- Rolls the flare in a hand tool: it turns freely in a spindle that carries it round the tube's mouth.
- Flares are 45° to the spindle's axis, 9 to 24 mm across, in soft copper and aluminium. Bores go down to 3.6 mm.
- The cone's own axis leans 8° from the spindle's. They cross at the cone's tip, the datum for the lengths below.
- Needle cups on the cone's axis: bore 10 from 15.2 to 25.2, bore 8 from 29.2 to 37.2.
- A 4.5 mm thrust ball centred at 36.3 is carried by the cone and spins in a cup in the spindle. The bore in the spindle ends at 37.6.
- A fixed 2 mm pin crosses at 26.4, 5.4 from the cone's axis. It must stop the cone from dropping out without rubbing.
- Worst load: 2.1 kN square to the flank, 4.5 mm up the slant from the tip.
- 8,000 a year.

Leaning 8°, the cone needs a half angle of 45 − 8 = 37° for its outermost line to stand at 45°. A Ø20.5 rim then sweeps 24.1 mm, enough for the largest flare. The tip ends in a 0.6 mm flat, which enters the smallest bore easily.

The needles run straight on the stem, so the material is 100Cr6, turned, hardened to about 60 HRC, ground and polished. The journals are 10 and 8 mm to h5. With the load near the tip, bending is worst under the front cup, where the moment of 24.7 N·m gives about 250 MPa in the 10 mm stem.

A drilled pocket of Ø4.7 in the stem's end holds the ball, so grease keeps it there during assembly. The pin lies in a round groove of 1.5 mm radius with a Ø8.4 root. It has 0.2 mm of clearance towards the axis, so it touches only when the cone hangs.

The model, in CadQuery:

```python
"""Cone. Origin: its tip."""

from math import radians, sin, sqrt, tan
import cadquery as cq

lean = 8
half_angle = 45 - lean
cone_d = 20.5
rim_h = 1
tip_d = 0.6
cone_h = cone_d / 2 / tan(radians(half_angle))
front_bearing, rear_bearing = (10, 14, 10), (8, 12, 8)  # HN 1010 and HN 0808, C0 11.1 and 6.7 kN
stem_d, stem_end, tail_d, tail_end = front_bearing[0], 28.5, rear_bearing[0], 36.9  # h5
stem_chamfer, root_r = 0.3, 0.4
ball_d, ball_at, ball_pocket_d, drill_point = 4.5, 36.3, 4.7, 118
ball_pocket_l = tail_end - ball_at + ball_d / 2 / sin(radians(drill_point / 2))
groove_d, groove_r, groove_at = 8.4, 1.5, 26.4

rim, stem, tail, pocket, back = cone_d / 2, stem_d / 2, tail_d / 2, ball_pocket_d / 2, cone_h + rim_h
tip, pocket_point = cone_h * tip_d / cone_d, tail_end - ball_pocket_l
groove_half_w = sqrt(groove_r**2 - (groove_d / 2 + groove_r - stem) ** 2)

cone = (
    cq.Workplane("XZ")
    .moveTo(0, tip)
    .lineTo(tip_d / 2, tip)
    .lineTo(rim, cone_h)
    .lineTo(rim, back)
    .lineTo(stem + root_r, back)
    .tangentArcPoint((-root_r, root_r))
    .lineTo(stem, groove_at - groove_half_w)
    .threePointArc((groove_d / 2, groove_at), (stem, groove_at + groove_half_w))
    .lineTo(stem, stem_end - stem_chamfer)
    .lineTo(stem - stem_chamfer, stem_end)
    .lineTo(tail + root_r, stem_end)
    .tangentArcPoint((-root_r, root_r))
    .lineTo(tail, tail_end - stem_chamfer)
    .lineTo(tail - stem_chamfer, tail_end)
    .lineTo(pocket, tail_end)
    .lineTo(pocket, pocket_point + pocket / tan(radians(drill_point / 2)))
    .lineTo(0, pocket_point)
    .close()
    .revolve(360, (0, 0, 0), (0, 1, 0))
)

result = cone
```
